Fingertips must be kept off a drive pulley at the end of a 20 mm wide rail. The datum is the rail's end, on its front side face, on the slot's centre line. The rail's top is 10 mm above that line.

- The front slot has a 90° V, 9.2 mm wide at the face, and takes M5 tee nuts.
- The pulley's axis is 21.5 mm beyond the rail's end. It is 22 mm across and its hub ends level with the front face. The 5 mm shaft stands 1 mm further forward.
- A mounting plate 40 mm high, centred on the line, closes the back. It reaches 42.5 mm beyond the rail's end and occupies depths 20 to 23 mm. The motor begins behind it and may reach 80 °C.
- The belt leaves over the rail's top, with its back up to 13 mm above the line, and returns into the rail's end.

The only loads are hands and knocks. It must come off for service. We need 300 a year.

At 300 a year a mould is hard to pay back, so this is one filament print. ASA keeps its shape beside an 80 °C motor. It prints face down, with the walls rising from the bed.

The walls are 2.2 mm thick and run 22.4 mm back, with 0.3 mm of play above and below the plate. They stop 0.6 mm short of the motor. Because the plate locates the cover, one M5 screw through a 13 x 19 mm tab holds it. A 0.8 mm deep key behind the tab seats in the slot's V and backs the screw. Two ribs stop 0.4 mm from the plate and land on it if the cover is pushed.

The inner end has a 28 mm high window for the belt, which leaves 4 mm open above the rail. The 3 mm face would rub on the hub, so it has a 30 mm pocket 1.2 mm deep, and an 8 mm pocket 2 mm deep for the shaft. The outside is plain, so the face lies flat on the bed and 1 mm remains over the shaft. A shallow disc sunk 0.4 mm into it would leave only 0.6 mm there, and its floor would have to bridge 30 mm just off the bed, and sag. Nothing in the brief needs one.

The part in FreeCAD (millimetres):

```python
"""Drive cover."""

import FreeCAD as App
import Part
from FreeCAD import Vector

RAIL_WIDTH = 20
SLOT_MOUTH = 9.2
M5_CLEAR = 5.5
END_PLATE_H = 40
MOTOR_REACH = 21.5
COVER_FACE, COVER_DEPTH, COVER_CORNER, COVER_EDGE = 3, 22.4, 2, 0.4
COVER_PLAY = 0.3  # round the end plate's edge
COVER_REST_W, COVER_REST_LAP, COVER_REST_GAP = 6, 2, 0.4  # two ribs that land on the end plate when the cover is pushed
COVER_FILLET = 1  # least inside radius
DRIVE_COVER_LENGTH, DRIVE_COVER_H, DRIVE_COVER_CORNER = 47, 45, 6
COVER_WINDOW = 28  # clears the belt's back, up to 13 above the slot's line
TAB_LENGTH, TAB_H, TAB_CORNER = 13, 19, 1.5
KEY_DEPTH = 0.8  # a key behind the tab seats in the slot's V and backs the screw; it stays 0.2 off the tee nut
HUB_POCKET_D, HUB_POCKET_DEPTH = 30, 1.2
SHAFT_POCKET_D, SHAFT_POCKET_DEPTH = 8, 2  # leaves 1 over the shaft; the outside stays flat for the print bed


def both_sides(half):
    """A polygon's corners from those of its right half."""
    return [*half, *[(-x, y) for x, y in reversed(half)]]


def block(length, width, height, x, y, bottom):
    """A box centred on x and y that stands on the height bottom."""
    return Part.makeBox(length, width, height, Vector(x - length / 2, y - width / 2, bottom))


def upright_edges(shape):
    return [e for e in shape.Edges if abs(e.tangentAt(e.FirstParameter).z) > 0.99]


def cover_block(outward, length, height, corner, inset, bottom, depth):
    """The cover's outline, inset and with rounded corners, as a solid."""
    solid = block(length - 2 * inset, height - 2 * inset, depth, outward * length / 2, 0, bottom)
    outer = [e for e in upright_edges(solid) if abs(e.CenterOfMass.x) > length / 2]
    solid = solid.makeFillet(max(corner - inset, COVER_FILLET), outer)
    inner = [e for e in upright_edges(solid) if abs(e.CenterOfMass.x) < length / 4]
    return solid.makeFillet(max(COVER_CORNER - inset, COVER_FILLET), inner)


def cover(outward, length, height, corner, axle):
    """Origin: the cover's inner end, on the rail's front face and the line of the slot; +y is up and +z points forward. The walls embrace the end plate, so one screw holds it."""
    wall = (height - END_PLATE_H) / 2 - COVER_PLAY

    tab = block(2 * TAB_LENGTH, TAB_H, COVER_FACE, 0, 0, 0)
    tab = tab.makeFillet(TAB_CORNER, upright_edges(tab))
    face = cover_block(outward, length, height, corner, 0, 0, COVER_FACE).fuse(tab).removeSplitter()
    face = face.makeFillet(COVER_FILLET, [
        e for e in upright_edges(face)
        if abs(e.CenterOfMass.x) < COVER_FILLET and abs(e.CenterOfMass.y) < TAB_H / 2 + COVER_FILLET
    ])
    front = max(face.Faces, key=lambda f: f.CenterOfMass.z)
    face = face.makeChamfer(COVER_EDGE, front.Edges)

    corners = both_sides([(SLOT_MOUTH / 2 - KEY_DEPTH, -KEY_DEPTH), (SLOT_MOUTH / 2, 0)])
    points = [Vector(0, y, z) for y, z in corners]
    key = Part.Face(Part.makePolygon(points + points[:1])).extrude(Vector(-outward * TAB_LENGTH, 0, 0))
    screw = Part.makeCylinder(M5_CLEAR / 2, COVER_FACE + KEY_DEPTH + 2,
                              Vector(-outward * TAB_LENGTH / 2, 0, -KEY_DEPTH - 1))
    face = face.fuse(key).cut(screw)

    outside = cover_block(outward, length, height, corner, 0, -COVER_DEPTH, COVER_DEPTH)
    inside = cover_block(outward, length, height, corner, wall, -COVER_DEPTH, COVER_DEPTH)
    window = block(4 * wall, COVER_WINDOW, COVER_DEPTH, 0, 0, -COVER_DEPTH)  # both runs of the belt
    way_out = block(length / 2, height - 2 * wall, COVER_DEPTH, 0, 0,
                    COVER_REST_GAP - RAIL_WIDTH - COVER_DEPTH)  # the end plate's way out
    walls = outside.cut(inside).cut(window).cut(way_out)

    rest = wall + COVER_PLAY + COVER_REST_LAP
    rest_depth = RAIL_WIDTH - COVER_REST_GAP
    ribs = [
        block(COVER_REST_W, rest, rest_depth, outward * axle, side * (height - rest) / 2, -rest_depth)
        for side in (-1, 1)
    ]
    return face.multiFuse([walls, *ribs]).removeSplitter()


shell = cover(-1, DRIVE_COVER_LENGTH, DRIVE_COVER_H, DRIVE_COVER_CORNER, MOTOR_REACH)
axle_point = Vector(-MOTOR_REACH, 0, 0)
part = shell.cut(Part.makeCylinder(HUB_POCKET_D / 2, HUB_POCKET_DEPTH, axle_point))
part = part.cut(Part.makeCylinder(SHAFT_POCKET_D / 2, SHAFT_POCKET_DEPTH, axle_point))

result = part.removeSplitter()
Part.show(result)
```
